An air cylinder that works a hook needs a fixed eye for its rear end, on top of a steel tube 100 mm wide.

The pin is 16 mm and lies 32 mm above the tube, square to its length; take its axis as datum. The cylinder's fork is 51 mm wide with a 21 mm gap, and the bottom of the gap is 21 mm from the pin. The cylinder points outward along the tube and rises at 17 to 19 degrees, turning a little as it works.

It pushes back on the eye, inward and slightly down, with up to 4 kN. When the hook opens it pulls the other way with less. Four are needed on each of 20 machines a year. The place is dusty and sees wet concrete.

The eye is a single plate in the fork's gap. At 20 mm thick it leaves 0.5 mm on each side. It is laser-cut from S235 and welded to the tube; the 16 mm hole is reamed after that, so heat doesn't spoil the fit.

Around the pin the outline has a 16 mm radius, 5 mm short of the bottom of the fork's gap, so the cylinder can turn. Beside the hole 2 × 8 mm of plate remain, and 4 kN on the pin's seat is 12.5 MPa.

The main push is inward, so the foot is longer on that side: it runs from 16 mm outward of the pin to 32 mm inward, with a sloping back. The 3.8 kN along the tube, 32 mm up, bend the 48 mm foot with 122 N m. That is 16 MPa, and low in the weld too.

The part in build123d (millimetres):

```python
"""Cylinder anchor."""

from build123d import *

CLEVIS_D = 16
ANCHOR_H = 32
ANCHOR_R = 16
ANCHOR_T = 20
CUT = Mode.SUBTRACT


def disc(diameter, z0, z1, mode=Mode.ADD):
    """Adds or cuts a cylinder from z0 to z1 at the current locations."""
    with Locations((0, 0, (z0 + z1) / 2)):
        Cylinder(diameter / 2, abs(z1 - z0), mode=mode)


def bore(diameter, points, z0, z1):
    with Locations(*points):
        disc(diameter, z0, z1, CUT)


with BuildPart() as piece:
    with BuildSketch():
        Circle(ANCHOR_R)
        Polygon((-2 * ANCHOR_R, -ANCHOR_H), (ANCHOR_R, -ANCHOR_H), (ANCHOR_R, 0), (-ANCHOR_R, 0), align=None)
    extrude(amount=ANCHOR_T)
    bore(CLEVIS_D, [(0, 0)], 0, ANCHOR_T)

result = piece.part
```
